A shaker's table circles at up to 1,500 rpm, and this piece turns with the drive to oppose it: it must supply 2,140 g mm within 3% on the +y side of the axis, with its centre of mass 3 to 5 mm above its seat. The seat is the top of a 38 mm steel hub with M4 threads at (±11, 10) from the axis, and a 20 mm neck rises through the middle. Screw heads under the table come to 42 mm from the axis, and the table's underside is 12 mm above the seat. The yearly need is 2,000, and no unit is balanced by hand.

The moment has to come from outline and thickness alone, since nobody trims it. A half ring cut by laser from 8 mm steel does that without a mould or die. Ordinary hot-rolled plate won't do, though: its thickness may be off by 0.3 mm or more, and 0.3 / 8 is nearly 4% of the moment. The piece must be cut from cold-drawn flat bar, 80 x 8 mm, whose thickness stays within 0.1 mm, or 1.3%.

With an outer radius of 37.5 mm and an inner one of 10.3 mm, the moment is 2/3 × (37.5³ − 10.3³) × 8 × 0.00785 = 2,160 g mm, and the two screw holes take off about 20. The outer edge stays 4.5 mm inside the nearest screw heads, and the inner one clears the neck by 0.3 mm. In aluminium of the same thickness the radius would have to be 53 mm, which doesn't fit.

At 1,500 rpm it pulls outward with 0.00214 × 157² = 53 N. Two M4 screws through 4.5 mm holes clamp it to the hub. Zinc plating protects the cut edges.

CAD program (CadQuery, mm):

```python
"""Counterweight."""

import cadquery as cq

NECK_D = 20
WEIGHT_R, WEIGHT_T, WEIGHT_HOLES = 37.5, 8, [(-11, 10), (11, 10)]
NECK_R = NECK_D / 2 + 0.3

result = (
    cq.Workplane("XY")
    .moveTo(WEIGHT_R, 0)
    .threePointArc((0, WEIGHT_R), (-WEIGHT_R, 0))
    .lineTo(-NECK_R, 0)
    .threePointArc((0, NECK_R), (NECK_R, 0))
    .close()
    .extrude(WEIGHT_T)
    .faces(">Z")
    .workplane(origin=(0, 0, 0))
    .pushPoints(WEIGHT_HOLES)
    .hole(4.5)
)
```
